- Datum: centre of a ball joint. X runs along its pin, Y away from the slide, Z up the slide's travel.
- Job: carry the joint on the slide's carriage in a wafer lift.
- Carriage face: Y −25, X ±16, Z −53.5 to −6.5. M4 threads, 7.5 deep, at X ±12.5, Z −15 and −45.
- Pin, entering from +X: 10 mm shank, M10 × 1 from X −13 to −24. It must clamp the ball, which spans X ±6.
- Arm round the ball: X ±6, with a recess 26 across and 1 deep in its −X face, reaching 16.5 towards the slide and 15.5 above and below; outer corners R6 above, R14 below. Its tip dips 27.5° and rises 5°, stopping on this part both ways. It tilts 5° sideways.
- Stop post: 19.5 long, M4 stud, at X −19, Y −19; it meets the slide's housing at Z −79.5.
- Thrust along Z, either way: 206 N working, 811 N peak.
- 1,200 a year.

The arm must enter, swing and stop inside this part, so I mill it from 6061-T6 with one cheek and a pocket open to +X. Profile, pocket, boss and pin seat are cut in one set-up, which keeps both stops true to the pin.

The pocket's floor is at X −10, 4 mm from the arm, for the side tilt. A 17 mm boss rises from it to X −6, opposite the arm's recess, and the pin clamps the ball against that. A plain 10 mm seat, 6 mm deep, locates the pin before the thread.

The pocket's slanted wall stops the arm's end at 27.5°; a land at its mouth stops the underside at 5°.

Four M4 screws sit in counterbores with 4 mm of metal under their heads. Peak thrust, 25 mm off the carriage face, gives 20 N m, or about 260 N on each of the two far screws. The foot is at Z −60, where the post begins. An engraved arrow points up the travel.

CAD program (build123d, mm):

```python
"""Joint block."""

from math import asin, cos, degrees, hypot, radians, sin, tan
from build123d import *

LEAN = 27.5  # the arm's tip dips this far, until its end rests on the pocket's slanted wall
OVERSWING = 5
PITCH = {2: 0.4, 2.5: 0.45, 3: 0.5, 4: 0.7, 5: 0.8}
TAP_DRILL = {2.5: 2.05, 3: 2.5, 4: 3.3, 5: 4.2}
CLEARANCE = {2: 2.4, 2.5: 2.9, 3: 3.4, 4: 4.5, 5: 5.5}
COUNTERBORE = {4: 7.5, 5: 9.5}
LEAD_IN = 0.3
BLOCK_TOP = 10
BLOCK_HOLES = [(x, z) for x in (-12.5, 12.5) for z in (-15, 15)]
JOINT_Y, NOSE_R, JOINT_BLOCK_FOOT, JOINT_BLOCK_HEAD = 35, 9.5, -60, 0.5
CHEEK_OUT, CHEEK_IN, JOINT_BLOCK_SIDE = -24, -10, 17.5
TOE_Y, KNEE_Z, NECK_Y, TOE_R, KNEE_R, NECK_R = -8.5, -28, -19, 5, 8, 9
POCKET_Y, POCKET_Z, POCKET_R = -18, -22, 12
BOSS_D = 17  # the pin clamps the bearing's ball against this boss of the cheek
JOINT_BASE, JOINT_SEAT, CARRIAGE_DROP = BLOCK_TOP - JOINT_Y, -21, 30
SIGHT_D, SIGHT_DEPTH, SIGHT_AT = 3, 3, (JOINT_BLOCK_SIDE, -17, BLOCK_HOLES[0][1] - CARRIAGE_DROP)  # a hole in the side, at the head of the lower screw
ARROW_Y, ARROW_TAIL, ARROW_TIP, ARROW_BARB, ARROW_W, ARROW_DEPTH = -15.5, -30, -11, (7, 3.5), 0.8, 0.3
POST_THREAD = 6.5
POST_AT = (-19, -19)
PIN_D = 10
EYE_BALL_W = 12
PIN_SEAT = 2
BOSS_FACE = -EYE_BALL_W / 2
CARRIER_TOP = 15.5
ARM_END = 16.5
STOP_LAND = 3  # the flat at the pocket's mouth on which the arm's underside stops
DOWN = (Align.CENTER, Align.CENTER, Align.MAX)


def polar(radius, angle):
    return radius * cos(radians(angle)), radius * sin(radians(angle))


def facing(normal, points):
    """Places on a face whose outward normal is given."""
    return Locations(*[Plane(point, z_dir=normal) for point in points])


def sink(d, depth):
    Cylinder(d / 2, depth, align=DOWN, mode=Mode.SUBTRACT)


def drilled_depth(size, thread):
    return thread + 2 * PITCH[size]


def tapped(size, thread):
    sink(size, thread)
    sink(TAP_DRILL[size], drilled_depth(size, thread))


def seat(d, depth):
    """A bore with its lead-in."""
    sink(d, depth)
    Cone(d / 2 - LEAD_IN, d / 2 + LEAD_IN, 2 * LEAD_IN, align=DOWN, mode=Mode.SUBTRACT)


def joint_block_profile():
    """Seen along the pin, (y, z)."""
    reach = hypot(NECK_Y, JOINT_BLOCK_HEAD)
    tangent = 90 - degrees(asin(JOINT_BLOCK_HEAD / reach)) + degrees(asin(NOSE_R / reach))
    with BuildSketch() as profile:
        with BuildLine():
            Polyline(polar(NOSE_R, tangent), (NECK_Y, JOINT_BLOCK_HEAD), (JOINT_BASE, JOINT_BLOCK_HEAD), (JOINT_BASE, JOINT_BLOCK_FOOT), (TOE_Y, JOINT_BLOCK_FOOT), (NOSE_R, KNEE_Z), (NOSE_R, 0))
            CenterArc((0, 0), NOSE_R, 0, tangent)
        make_face()
        for y, z, radius in ((TOE_Y, JOINT_BLOCK_FOOT, TOE_R), (NOSE_R, KNEE_Z, KNEE_R), (NECK_Y, JOINT_BLOCK_HEAD, NECK_R)):
            fillet(profile.vertices().sort_by_distance((y, z, 0))[0], radius)
    return profile.sketch


def arm_pocket():
    """The room for the arm's eye. Tip down, the arm's end rests on the pocket's slanted edge; tip up, the arm's underside meets the land at the mouth of the pocket's floor."""
    stop_z = (-POCKET_Y * cos(radians(LEAN)) - ARM_END) / sin(radians(LEAN))
    edge = 2 * NOSE_R
    land = [(y, -(CARRIER_TOP + y * sin(radians(OVERSWING))) / cos(radians(OVERSWING))) for y in (NOSE_R - STOP_LAND, edge)]
    with BuildSketch() as pocket:
        Polygon(*land, (edge, edge), (POCKET_Y - (edge - stop_z) * tan(radians(LEAN)), edge), (POCKET_Y, stop_z), (POCKET_Y, POCKET_Z), align=None)
        fillet(pocket.vertices().sort_by_distance((POCKET_Y, POCKET_Z, 0))[0], POCKET_R)
    return pocket.sketch


def arrow_strokes():
    back, wide = ARROW_BARB
    return [((ARROW_Y + side * wide, ARROW_TIP - back if side else ARROW_TAIL), (ARROW_Y, ARROW_TIP)) for side in (0, -1, 1)]


with BuildPart() as block:
    extrude(Plane.YZ.offset(CHEEK_OUT) * joint_block_profile(), JOINT_BLOCK_SIDE - CHEEK_OUT, dir=(1, 0, 0))
    extrude(Plane.YZ.offset(CHEEK_IN) * arm_pocket(), JOINT_BLOCK_SIDE - CHEEK_IN, dir=(1, 0, 0), mode=Mode.SUBTRACT)
    with facing((1, 0, 0), [(BOSS_FACE, 0, 0)]):
        Cylinder(BOSS_D / 2, BOSS_FACE - CHEEK_IN, align=DOWN)
        seat(PIN_D, BOSS_FACE - CHEEK_IN + PIN_SEAT)
    with facing((-1, 0, 0), [(CHEEK_OUT, 0, 0)]):
        seat(PIN_D, CHEEK_IN - PIN_SEAT - CHEEK_OUT)
    with facing((0, 1, 0), [(x, NOSE_R, z - CARRIAGE_DROP) for x, z in BLOCK_HOLES]):
        sink(CLEARANCE[4], NOSE_R - JOINT_BASE)
        sink(COUNTERBORE[4], NOSE_R - JOINT_SEAT)
    with facing((1, 0, 0), [SIGHT_AT]):
        sink(SIGHT_D, SIGHT_DEPTH)
    with facing((0, 0, -1), [(*POST_AT, JOINT_BLOCK_FOOT)]):
        tapped(4, POST_THREAD)
    with BuildSketch(Plane.YZ.offset(CHEEK_OUT)):
        for tail, tip in arrow_strokes():
            SlotCenterPoint((Vector(tail) + Vector(tip)) / 2, tip, ARROW_W)
    extrude(amount=ARROW_DEPTH, mode=Mode.SUBTRACT)

result = block.part
```
